- The plate passes the force of three nested coil springs to the pull rod of a robot arm's balancer.
- Springs, outside and bore: 366/276, 262/198 and 184/140 mm. Their ends are ground flat and must stay centred.
- Greatest forces: 68, 36 and 17 kN, on mean diameters of 321, 230 and 162 mm.
- Rod: 70 mm diameter, ending in a shoulder and an M56 thread 80 mm long. A nut 85 mm across flats and 45 mm high takes the pull behind the plate.
- Room: the cast shell round it closes in toward the rear. At the rearmost position its radius is 188 mm at the outer spring's seat and 177 mm at 30 mm behind it.
- It moves about 200 mm with the rod, in a closed cylinder.
- 150 a year.

Three springs need three seats, so the front is a stair: spigots of 270, 192 and 134 mm, each 10 mm high. Each leaves 6 mm of play in its spring's bore, and each inner spring stands on the spigot of the one outside it.

The plate is 340 mm across, less than the outer spring. A plate of 366 mm would hit the shell where its radius falls to 177 mm; this one clears it by 7 mm and still lies under the middle of the wire.

Behind the seats it is 30 mm thick. Across the middle the springs bend it with about 3.9 kN m. On 283 x 30 mm, with the stair counted for nothing, that is 92 MPa, low for S355.

A 70 mm pilot, 30 mm deep, centres it on the rod, and a 57 mm hole passes the thread. The blank is flame-cut, then turned in two holdings: by the rim for the bore, and through the middle for the seats.

The part in OpenSCAD (millimetres):

```openscad
// Thrust plate.

$fn = 360;
eps = 0.01;

LEAD_IN = 0.8;
ROD_D = 70;
ROD_THREAD = 56;
PLATE_D = 340;
PLATE_THICK = 30;
SPRING_GUIDE = 10;
SPRING_PLAY = 6;
SPRINGS = [[366, 45], [262, 32], [184, 22]];  // outer diameter, wire
SPRING_SPIGOTS = [for (s = SPRINGS) s[0] - 2 * s[1] - SPRING_PLAY];  // the plate's steps, which centre the springs' rear ends
SPRING_STEPS = len(SPRINGS) * SPRING_GUIDE;

// A spigot that stands on z = 0 with its lead-in at the bottom.
module spigot(d, height) {
    cylinder(h = LEAD_IN, r1 = d / 2 - LEAD_IN, r2 = d / 2);
    translate([0, 0, LEAD_IN - eps])
        cylinder(h = height - LEAD_IN + 2 * eps, d = d);
}

// The spigots under the outer spring's seat; each further spring stands on the spigot of the one before.
module spring_steps() {
    for (k = [0 : len(SPRINGS) - 1])
        translate([0, 0, -SPRING_GUIDE * (k + 1)])
            spigot(SPRING_SPIGOTS[k], SPRING_GUIDE);
}

// A seat that opens downwards at z = 0, with a lead-in at its mouth.
module seat(d, depth) {
    r = d / 2;
    rotate_extrude()
        polygon([
            [0, -eps],
            [r + LEAD_IN + eps, -eps],
            [r, LEAD_IN],
            [r, depth],
            [0, depth]
        ]);
}

module spring_plate() {
    difference() {
        union() {
            cylinder(h = PLATE_THICK, d = PLATE_D);
            spring_steps();
        }

        // rod pilot
        translate([0, 0, -SPRING_STEPS])
            seat(ROD_D, SPRING_STEPS);

        // rod hole
        translate([0, 0, -eps])
            cylinder(h = PLATE_THICK + 0.5, d = ROD_THREAD + 1);
    }
}

spring_plate();
```
